- Carries the pivot of a draw latch on the side of an outdoor plastic box. Two per box, 40,000 a year.
- Datum: door seam at Z 0, positive toward the door; X outward from the box's centreline.
- Box: wall at X 127.5, leaning in 1.5 degrees toward the rear. Guides on it, drafted 0.6 degrees, leave a slot 27.4 wide out to X 130 at the rim and X 130.3 at their rear end, Z -31, then an opening 22.6 wide. The seat enters from the rear.
- Box rim: out to X 135; its underside over the slot is at Z -2.8.
- Lever: 2.5 mm rivet at X 137.5, Z -7.5, parallel to the seam; ears 22.6 apart inside, bent from the web with a 1 mm inside radius. When shut, its 1 mm web has its outer face at X 143 and needs a stop.
- Door: leaves a notch 23.2 wide and 4.3 high past the seam.
- Pull: up to 220 N toward the door.

The pull is forward and the seat enters from behind, so the box's own rim can take the load. A wedge foot, 27 mm wide, slides up the guides until it bears on the rim. A small barb then snaps over the rim's front edge and only has to stop the seat from dropping back.

Nearly the whole shape is one profile along the pivot. It is injection moulded in PC-ABS with the mould opening that way, and thin walls replace a solid block.

The body is 22 mm wide, 0.3 mm clear of each lever ear. The pivot hole is drilled straight at 2.6 mm, so the rivet is supported right up to the ears: 220 / (2.5 × 22) = 4 MPa on the plastic on average. The ears load the rivet at its ends, though, and it bends. Taken as a steel beam (EI 370,000 N mm²) bedded in plastic of 2,300 MPa, it has λ = (2,300 / (4 × 370,000))^¼ = 0.2 per mm, and the peak beside each ear is 2 × 110 × 0.2 / 2.5 = 18 MPa. That is about a third of PC-ABS's yield of some 50 MPa, so the hole holds. A 2 mm wall near the rear end reaches X 142, for the shut lever's web to rest on. This wall is only 20 mm wide. At the body's 22 mm its corners would meet the lever's bends 0.17 mm before the web lands, and up to 0.9 mm before if the lever sits to one side. The web is flat for 22.6 - 2 × 1 = 20.6 mm between the bends, and the lever's 0.3 mm of play to each side leaves 20 mm that always lands on the flat.

The model, in CadQuery:

```python
"""Latch seat."""

import math

import cadquery as cq

WIDTH = 270
WALL = 2.8
RIB_DRAFT = 0.6
RIM_STEP = 7.5
TUB_W = WIDTH - 2 * RIM_STEP
LATCH_TOP = 143
PIVOT = (137.5, -7.5)
PIVOT_BORE = 2.6
SEAT_W, SEAT_FOOT_W, SEAT_END, SEAT_NOSE = 22, 27, -31, 3.5
STOP_W = 20  # fits between the lever's bends
GUIDE_SLOT = 130
LEVER_T = 1


def drafted(profile, width):
    """A closed XZ profile drawn out to both sides, narrowing by RIB_DRAFT."""
    wire = profile.val()
    end = wire.offset2D(-width / 2 * math.tan(math.radians(RIB_DRAFT)), "intersection")[0]
    body = cq.Workplane("XZ")
    for y in (-width / 2, width / 2):
        half = cq.Solid.makeLoft([wire, end.moved(cq.Location(cq.Vector(0, y, 0)))], True)
        body = body.union(cq.Workplane(obj=half))
    return body


rim, top, stop = WIDTH / 2, LATCH_TOP, SEAT_END + 2
foot = [(TUB_W / 2 - 0.05, -WALL), (GUIDE_SLOT - 0.05, -WALL), (GUIDE_SLOT + 0.2, SEAT_END), (TUB_W / 2 - 0.75, SEAT_END)]

# wedge foot
wedge = cq.Workplane("XZ").polyline(foot).close()

hook = (
    cq.Workplane("XZ")
    .polyline([(top, -5.5), (top, -13), (top - 2, -13), (top - 2, -10.5), (rim, -10.5), (rim - 2.5, -5.8), (GUIDE_SLOT - 1, -5.8),  # cap and pivot block
               (GUIDE_SLOT - 1, -WALL), (rim - 0.2, -WALL), (rim + 0.6, -4.5), (top - 2.4, -4.5)])  # post that bears on the rim
    .radiusArc((rim + 2, -1.8), -4)
    .polyline([(rim + 0.1, -1.8), (rim + 0.1, 0.25), (rim - 0.5, 0.25), (rim - 0.5, 0.8),  # barb over the rim
               (rim + 0.4, SEAT_NOSE), (rim + 2, SEAT_NOSE), (rim + 2, 0)], includeCurrent=True)
    .radiusArc((top, -5.5), 6)
    .close()
)

# the shut lever rests on this wall
rest_w = top - LEVER_T - GUIDE_SLOT + 1
rest = (
    cq.Workplane("XZ")
    .moveTo(top - LEVER_T - 0.02 - rest_w, stop)
    .rect(rest_w, 2, centered=False)
)

# a straight bore, which carries the rivet close to the lever's ears
bore = (
    cq.Workplane("XZ", origin=(PIVOT[0], 0, PIVOT[1]))
    .circle(PIVOT_BORE / 2)
    .extrude(SEAT_W / 2, both=True)
)

seat = (
    drafted(wedge, SEAT_FOOT_W)
    .union(drafted(hook, SEAT_W))
    .union(drafted(rest, STOP_W))
    .cut(bore)
)

result = seat
```
